At the side of a robot's wrist, two belt pulleys run in an open case that has to be closed against plastic chips and knocks. Take the rear pulley's axis, at the plane where the cover begins, as datum. The case is round there, with a 55 mm radius, and ends square 122 mm ahead, with flanks leaning in by 2° and corners rounded by 22 mm. Its rim is 11 mm wide and carries a foam gasket, which steel rings round the screws stop at 1 mm. Nine M4 threads lie in it: at (-48.5, 0), (-25.7, ±41.1), (28, ±47.6), (84, ±45.6) and (115, ±20) mm. Shaft ends stand 11.5 mm proud of the datum plane, and a roller 38.6 mm ahead, 1.5 mm proud, reaches up to 39.7 mm sideways as the belt is tensioned. Technicians open the case to tension the belt. Plan for 1000 covers a year.

The cover follows the case's outline and must clear shaft ends 11.5 mm high. A room 14 mm deep leaves 2.5 mm. Its side is 41 mm out beside the roller, and leaves 1.3 mm at the end of the roller's travel. With a 5 mm roof the cover is 19 mm high.

It is sand-cast in A356, which takes knocks and needs no permanent mould. The sides slope by 8°, so the pattern draws easily, and the outer edge is rounded by 7 mm. At the joint the wall is 12.5 mm wide and covers the whole gasket. This face is milled flat.

Screws through the full height would be long and stand proud. Instead, nine notches, 8 mm wide, are milled from outside down to 5 mm above the joint. Short M4 screws sit in them, their 7 mm heads within the outline, and a key reaches them from above. The holes are 4.5 mm.

The part in CadQuery (millimetres):

```python
"""Belt cover."""

import math
import cadquery as cq

CLEAR_M4 = 4.5


def polar(radius, angle):
    return radius * math.cos(math.radians(angle)), radius * math.sin(math.radians(angle))


CHEEK_R = 55
SWIVEL_FRONT = 122
COVER_H = 19
COVER_WALL = 5
RIM_W = 11
COVER_SPOTS = [polar(48.5, 180), *[(u, side * v) for side in (1, -1) for u, v in (polar(48.5, 122), (28, 47.6), (84, 45.6), (115, 20))]]


def belt_case(inset=0):
    """The outline of the belt case: round about the rear pulley's axis, square at the front."""
    radius, front, corner = CHEEK_R - inset, SWIVEL_FRONT - inset, 22 - inset
    x, y = polar(radius, 88)
    half = y - (front - x) * math.tan(math.radians(2))
    trim = corner / math.tan(math.radians(46))  # from the sharp corner to the ends of its round
    du, dv = polar(trim, 2)
    return (
        cq.Workplane("XY")
        .moveTo(x, y)
        .threePointArc((-radius, 0), (x, -y))
        .lineTo(front - du, -half - dv)
        .tangentArcPoint((front, -half + trim), relative=False)
        .lineTo(front, half - trim)
        .tangentArcPoint((front - du, half + dv), relative=False)
        .close()
    )


def cover_casting():
    return belt_case().extrude(COVER_H, taper=8).faces(">Z").edges().fillet(7)


def cover_room():
    return belt_case(RIM_W + 1.5).extrude(COVER_H - COVER_WALL, taper=8).faces(">Z").edges().fillet(3)


def cover_notch(spot, angle):
    """A round-cornered pocket over a screw, open to the outside."""
    return (
        cq.Workplane("XY")
        .box(19, 8, COVER_H - COVER_WALL, centered=(True, True, False))
        .edges("|Z")
        .fillet(3.9)
        .translate((5.5, 0, COVER_WALL))
        .rotate((0, 0, 0), (0, 0, 1), angle)
        .translate((*spot, 0))
    )


cover = cover_casting().cut(cover_room())
for spot, angle in zip(COVER_SPOTS, (180, 122, 90, 90, 0, -122, -90, -90, 0)):
    cover = cover.cut(cover_notch(spot, angle))

result = (
    cover.copyWorkplane(cq.Workplane("XY", origin=(0, 0, COVER_WALL)))
    .pushPoints(COVER_SPOTS)
    .hole(CLEAR_M4)
)
```
